Background: a gearbox is assembled through its open end, which this part then closes against oil and dust. Heights h are measured outward from the joint plane, z is the depth along the shafts from the output end of the gearbox's hollow shaft, and y points up from the shafts' plane when the unit lies on its side.

- Joint outline: z = 15 to 130.75, y up to ±80, stepping in to about ±52 over the first and last 5 mm.
- Ten M6 x 20 screws: (22, ±39), (27.5, ±71), (73, ±71.5), (118, ±71.5), (123.5, ±26). Two 6 mm dowels: (95, -72), (100, 72).
- An NBR gasket, 7.5 mm wide and 0.5 mm thick, seals the joint and runs round the screws and dowels. Squeezed, it holds the cover 0.4 mm off the gearbox, which the cover's heights leave out.
- A gear of 64.7 mm tip radius turns at z = 37 to 69, its tips 0.3 mm short of the joint plane.
- An M12 x 1.5 plug to DIN 908 at (97, -10) shows the oil level. With this end down, it drains the oil.
- Room: h up to 30 mm, plug included.
- Gear oil at up to about 90 °C inside, dust and splashes outside.
- 5,000 a year.

The wheel's tips all but touch the joint plane, so a flat lid would leave them less than a millimetre. The cover instead rises in an arch of 125 mm radius to 19.5 mm, with a 3.5 mm wall. That leaves a hollow 16 mm deep for the wheel and its oil, and the curve stiffens the thin wall.

Such a thin, ribless shell with many holes suits die casting in A380 at 5,000 a year. Only the joint face, the holes and the plug's seat are machined.

The flange under the screw heads is 5.5 mm thick. Four of the ten screws stand where the arch has already risen, so scallops of 6.5 mm radius take their heads down to flange level.

A 3.5 mm wall would give the plug little more than two threads. A boss inside gives it 10.5 mm, and its seat lies at 20 mm, just proud of the crown. With this end down, though, the boss opens 6.5 mm above the lowest point of the hollow, and would keep back about 30 ml of oil. A slot 4 mm wide therefore runs through its side toward y = 0, from its inner end to h = 16.2, just below that lowest point. One core of the die forms the slot and the plug's hole. The slot takes about a tenth of the round out of the thread's inner 6.7 mm, and the plug still seals under its head. With the unit on its side, the slot is at the top of the plug's hole, so the oil level stays the same. The dowel holes are 0.03 mm over size, so the cover slips on.

The model, in CadQuery:

```python
"""End cover."""

import math
import cadquery as cq

PARTING = 91
DRAFT = 1.2
LEDGE = 5
FRONT = 15
END_X = 65
BACK, BACK_SLOPE = 127.5, 0.05              # depth of the motor-side face at the output axis, and its rise for each mm from there toward the cover
TRUNK, CHEEKS = 53, 80                      # half widths at the parting
ROOT_R = 2
BAND_W, BAND_H = 6.5, 0.5                   # land along the parting of the gearbox's housing, which the cover carries on
COVER_PLUG = (97, -10, 20)
PLUG_SEAT_D = 20
PLUG_THREAD = 10.5
DRAIN_SLOT = (4, 11.5, 16.2)                # in the side of the plug's boss: width, reach from the plug's axis, floor
COVER_SCREWS = [(z, s * y) for s in (-1, 1) for z, y in ((22, 39), (27.5, 71), (73, 71.5), (118, 71.5), (123.5, 26))]
COVER_DOWELS, DOWEL = [(95, -72), (100, 72)], (6, 12)   # unlike places: the cover fits one way
GASKET_W = 7.5
COVER_T, COVER_CROWN, COVER_ARCH_R, COVER_WALL, COVER_RIM, COVER_POCKET_R = 5.5, 19.5, 125, 3.5, 6, 6.5
DIE_STOCK = 0.6
PIN_DRAFT = 1.5
CLEARANCE = {3: 3.4, 4: 4.5, 6: 6.6}


def rise(length, angle):
    return length * math.tan(math.radians(angle))


def back_at(x):
    return BACK + BACK_SLOPE * x


def level(z):
    return cq.Workplane("XY", origin=(0, 0, z))


def joint_outline():
    """The end of the housing, which the cover follows: x is the depth."""
    edge = lambda half, z: (z, half - rise(abs(z - PARTING), DRAFT))
    back = back_at(END_X)
    side = [edge(TRUNK, FRONT), edge(TRUNK, FRONT + LEDGE), edge(CHEEKS, FRONT + LEDGE), edge(CHEEKS, PARTING),
            edge(CHEEKS, back - LEDGE), edge(TRUNK, back - LEDGE), edge(TRUNK, back)]
    points = [(z, -y) for z, y in side] + side[::-1]
    # the corners at the parting stay sharp
    return cq.Sketch().polygon(points + points[:1]).vertices("not (>Y or <Y)").fillet(ROOT_R)


def arch(lower=0):
    """The cover seen along the shafts: a flange that rises to an arch over the output wheel."""
    body = cq.Workplane("YZ").center(0, COVER_CROWN - COVER_ARCH_R).circle(COVER_ARCH_R - lower).extrude(200)
    if not lower:
        body = body.union(cq.Workplane("YZ").center(0, COVER_T - 10).rect(200, 20).extrude(200))
    return body


def end_cover_hollow():
    """Room for the output wheel."""
    near, far = FRONT + COVER_RIM, back_at(END_X) - COVER_RIM
    outline = (
        cq.Sketch()
        .push([((near + far) / 2, 0)])
        .rect(far - near, 2 * (TRUNK - GASKET_W))
        .reset()
        .push(COVER_SCREWS)
        .circle(COVER_POCKET_R + COVER_WALL, mode="s")
        .reset()
        .clean()
        .vertices()
        .fillet(3)
    )
    x, y, seat = COVER_PLUG
    boss = cq.Solid.makeCone(PLUG_SEAT_D / 2 - 1, PLUG_SEAT_D / 2 - 0.2, PLUG_THREAD, cq.Vector(x, y, seat - PLUG_THREAD))
    hollow = (
        level(-DIE_STOCK)
        .placeSketch(outline)
        .extrude(COVER_CROWN, taper=2.5)
        .intersect(arch(COVER_WALL))
        .cut(cq.Workplane(obj=boss))
    )

    def crease(e):
        """Edges round the roof and the foot of the boss, without the seam of the boss."""
        box = e.BoundingBox()
        return box.zmin > 1 and not (e.geomType() == "LINE" and box.zlen > 1)

    return hollow.edges().filter(crease).fillet(1.2)


def end_cover_casting():
    """x is the depth, z points away from the housing."""
    sunk = [(z, y) for z, y in COVER_SCREWS if abs(y) < TRUNK]
    cover = level(-DIE_STOCK).placeSketch(joint_outline()).extrude(COVER_CROWN + 2, taper=1.5).intersect(arch())
    # land that carries on the housing's
    cover = cover.union(
        level(-DIE_STOCK)
        .center(PARTING, 0)
        .rect(BAND_W, 2 * (CHEEKS + BAND_H))
        .extrude(COVER_T + DIE_STOCK + 2.5, taper=3)
    )
    # scallops for the heads of the screws on the arch
    for z, y in sunk:
        cover = cover.cut(
            level(COVER_T)
            .center(z - math.copysign(10, PARTING - z), y)
            .slot2D(20 + 2 * COVER_POCKET_R, 2 * COVER_POCKET_R)
            .extrude(COVER_CROWN, taper=-3)
        )
    # seat of the oil level plug
    x, y, seat = COVER_PLUG
    foot = COVER_CROWN - COVER_WALL
    plug_seat = cq.Solid.makeCone(PLUG_SEAT_D / 2, PLUG_SEAT_D / 2 - 0.3, seat + DIE_STOCK - foot, cq.Vector(x, y, foot))
    cover = cover.union(cq.Workplane(obj=plug_seat)).cut(end_cover_hollow())
    # the slot that drains the hollow into the plug's hole
    width, reach, floor = DRAIN_SLOT
    foot = seat - PLUG_THREAD - 1
    return cover.cut(
        level(foot).center(x, y + reach / 2).rect(width, reach).extrude(floor - foot, taper=PIN_DRAFT)
    )


# machined to the joint and to the plug's seat, then drilled
result = (
    end_cover_casting()
    .intersect(cq.Workplane("XY").box(400, 400, COVER_PLUG[2], centered=(True, True, False)))
    .copyWorkplane(level(COVER_PLUG[2]))
    .pushPoints(COVER_SCREWS)
    .hole(CLEARANCE[6])
    .pushPoints(COVER_DOWELS)
    .hole(DOWEL[0] + 0.03)
    .pushPoints([COVER_PLUG[:2]])
    .hole(12)
)
```
